One end of a toy's crank shaft works the left arm, the left leg and a link to its shoe through this part. Distances run outward from the toy's middle plane and from the shaft's axis. The steel shaft is a 3 mm hexagon to 14.4 mm, then a knurled round end (2.7 mm before knurling) to 18 mm; a 7.1 mm bearing lies at 9.9 to 13 mm, and a clutch spring round the shaft, 5.2 mm outside, bears on this part at 9.6 mm with about 8 N, and 10 N as the clutch slips. The arm link's eye (13.84 mm bore, 2.7 mm thick) is centred at 15 mm, 0.7 mm forward and 2.9 mm down. The leg's eye (8.3 mm bore at 22 mm, narrowing outward 5.2° a side) reaches from 18.5 to 24.3 mm; at 22 mm it stands 2.5 mm back and 0.2 mm down, its axis dipping 4.5° outward. From there the shoe link's eye (4.8 mm bore, 2.2 mm thick) is centred 3.55 mm further along that axis, 1.4 mm above it. The leg can load it with 214 N. 200,000 a year.

Three motions from one shaft end would be a stack of small pieces; moulded in acetal they are one, and acetal is its own bearing material.

From the inside out come a 7 mm hub for the bearing, a 13.6 mm eccentric with a 20 mm flange that keeps the arm link on, the skewed leg journal, 8.2 mm at its middle, and a 4.7 mm pin for the shoe link. Journal and pin taper by 5.2° a side, more than the 4.5° skew, so they leave a two-plate mould without slides. A screw in the pin's end holds leg and link. The eccentric is cored on its thick side.

The hexagon enters 1.2 mm before the knurl bites, so the crank is clocked before it is pressed.

At the bearing's edge 214 N × 8.4 mm = 1.8 N m. The hub alone would see 57 MPa, near acetal's limit; the steel shaft runs through that section and takes about three quarters of it. Past the hub's end, at 9.6 mm, the shaft is alone. The bearing at its other end mirrors this one, 26 mm away from edge to edge, so 1.8 N m × 22.6 / 26 = 1.56 N m is left there: 480 MPa over the shaft's flats, 555 MPa over its corners. That is about the yield of C45 steel even when cold drawn, so the shaft must be hardened and tempered to about 40 HRC, where it yields near 1,000 MPa, and this pull is to be tested.

The model, in CadQuery:

```python
"""Left crank. z runs outward along the shaft's axis from the toy's middle plane, x to the back, y up."""

import math
import cadquery as cq

RIB_DRAFT = 0.6
PILOT_D = 1.8
WASHER_D = 8
LEAD_IN = 0.4
SHOULDER_Z = 122
CRANK_Z, GUIDE_Z, THROW, ARM_THROW, SKEW, CRANK_PHASE = 82, 67, 2.5, 3, 4.5, 86
SHAFT_HEX = 3
SHAFT_L = 36
KNURL_D = 2.7
KNURL_L = 3.6
CRANK_HUB_R, CRANK_IN, ECCENTRIC_R, ECCENTRIC, CRANK_FLANGE_R, CRANK_FLANGE_T = 3.5, 9.6, 6.8, (13.4, 16.6), 10, 1.2
JOURNAL_R, JOURNAL_TAPER, EYE_R, EYE_IN, EYE_OUT = 4.1, 5.2, 6.5, 3.5, 2.3
ARM_SWING = 17
LEG_X = 22
HEEL_ARM = 8.4
HEEL_LEAD = 97.6
HEEL_PIN_R = 2.35
HEEL_T = 2.2
HEEL_EYE_X = 3.55


def sin(angle):
    return math.sin(math.radians(angle))


def cos(angle):
    return math.cos(math.radians(angle))


def tan(angle):
    return math.tan(math.radians(angle))


def post(at, z0, z1, d, draft=RIB_DRAFT):
    """A round post or hole, d across at z0, that widens toward z1."""
    height = abs(z1 - z0)
    base, way = cq.Vector(at[0], at[1], z0), cq.Vector(0, 0, math.copysign(1, z1 - z0))
    if draft:
        return cq.Solid.makeCone(d / 2, d / 2 + height * tan(draft), height, base, way)
    return cq.Solid.makeCylinder(d / 2, height, base, way)


def pilot(at, z0, z1):
    """The hole that a tapping screw cuts its thread in, with a lead-in at z0."""
    way = math.copysign(1, z1 - z0)
    profile = [
        (0, z0 - way * 0.2),
        (PILOT_D / 2 + 0.4, z0 - way * 0.2),
        (PILOT_D / 2, z0 + way * 0.4),
        (PILOT_D / 2 - abs(z1 - z0) * tan(RIB_DRAFT), z1),
        (0, z1),
    ]
    return cq.Workplane("XZ").polyline(profile).close().revolve(360, (0, 0), (0, 1)).translate((at[0], at[1], 0))


def countersink(at, z, way, d, deep=LEAD_IN):
    """The lead-in of a hole that goes from the face at z along way (1 up, -1 down)."""
    return post(at, z + way * deep, z - way * 0.1, d, 45)


def above(z=0):
    """Everything above a level."""
    return cq.Workplane("XY", origin=(0, 0, z)).box(400, 400, 100, centered=(True, True, False))


def hexagon(flats, z0, z1):
    return cq.Workplane("XY", origin=(0, 0, z0)).polygon(6, flats / cos(30)).extrude(z1 - z0)


def link_lean():
    """The angle of the arm link to the upright, at both ends of the arm's swing."""
    return math.degrees(math.asin(ARM_THROW / tan(ARM_SWING) / (SHOULDER_Z - CRANK_Z)))


def eccentric(side):
    """Where the arm's eccentric stands from the shaft."""
    return -side * ARM_THROW * sin(link_lean()), -side * ARM_THROW * cos(link_lean())


def journal(side):
    """Where the leg's journal stands from the shaft."""
    return side * THROW * sin(CRANK_PHASE), -side * THROW * cos(CRANK_PHASE)


def heel_pin(side):
    """From the journal to the heel link's pin, square to the journal. It leads the throw by a quarter turn and the lean of the link."""
    throw, angle = HEEL_ARM * THROW / (CRANK_Z - GUIDE_Z), CRANK_PHASE - 90 + HEEL_LEAD
    return side * throw * cos(angle), side * throw * sin(angle)


def hip_screw_seat(side):
    """The end of the heel link's pin, in the crank's coordinates: there the washer just clears the skewed eye."""
    (y, z), (dy, dz), out = journal(1), heel_pin(1), HEEL_EYE_X + HEEL_T / 2
    return side * (y + dy), z + dz - out * tan(SKEW), LEG_X + out + (dz + WASHER_D / 2) * tan(SKEW) + 0.1


side = 1

sheave, pin, heel = [(side * y, z) for y, z in (eccentric(1), journal(1), heel_pin(1))]
skewed = cq.Location(cq.Vector(pin[0], pin[1], LEG_X), cq.Vector(1, 0, 0), SKEW)
face, shoulder = ECCENTRIC[1] + CRANK_FLANGE_T, SHAFT_L / 2 - KNURL_L
*screw, end = hip_screw_seat(side)


def tapered(at, r, true_at, z0, z1):
    """A journal on the skewed axis, with the radius r at true_at."""
    return post(at, z0, z1, 2 * (r - (z0 - true_at) * tan(JOURNAL_TAPER)), JOURNAL_TAPER).moved(skewed)


piece = (
    cq.Workplane(obj=post((0, 0), CRANK_IN, ECCENTRIC[0] + 0.5, 2 * CRANK_HUB_R - 0.05))
    .union(post(sheave, ECCENTRIC[0], ECCENTRIC[1] + 0.5, 2 * ECCENTRIC_R))
    .union(post(sheave, ECCENTRIC[1], face, 2 * CRANK_FLANGE_R, 0))
    .union(post((0, 0), -EYE_IN - 0.05, -EYE_IN - 1.3, 2 * EYE_R - 2.2, JOURNAL_TAPER).moved(skewed))
    .union(tapered((0, 0), JOURNAL_R, 0, EYE_OUT + 0.05, -EYE_IN - 0.5))
    .union(tapered(heel, HEEL_PIN_R, HEEL_EYE_X, 6, EYE_OUT - 0.3))
)

core = (
    cq.Workplane(obj=post(sheave, ECCENTRIC[1] - 0.3, ECCENTRIC[0] - 1, 2 * ECCENTRIC_R - 2.8))
    .cut(post((0, 0), ECCENTRIC[0] - 2, ECCENTRIC[1], 2 * CRANK_HUB_R + 1.4))
    .intersect(post([2.2 * v for v in sheave], 10, 18, 9.5, 0))
)

result = (
    piece.cut(above(end))
    .cut(core)
    .cut(pilot(screw, end, end - 7))
    .cut(hexagon(SHAFT_HEX + 0.1, CRANK_IN - 1, shoulder))
    .cut(countersink((0, 0), CRANK_IN, 1, SHAFT_HEX))
    .cut(post((0, 0), shoulder - 1, SHAFT_L / 2 + 0.2, KNURL_D - 0.05, 0))
)
```
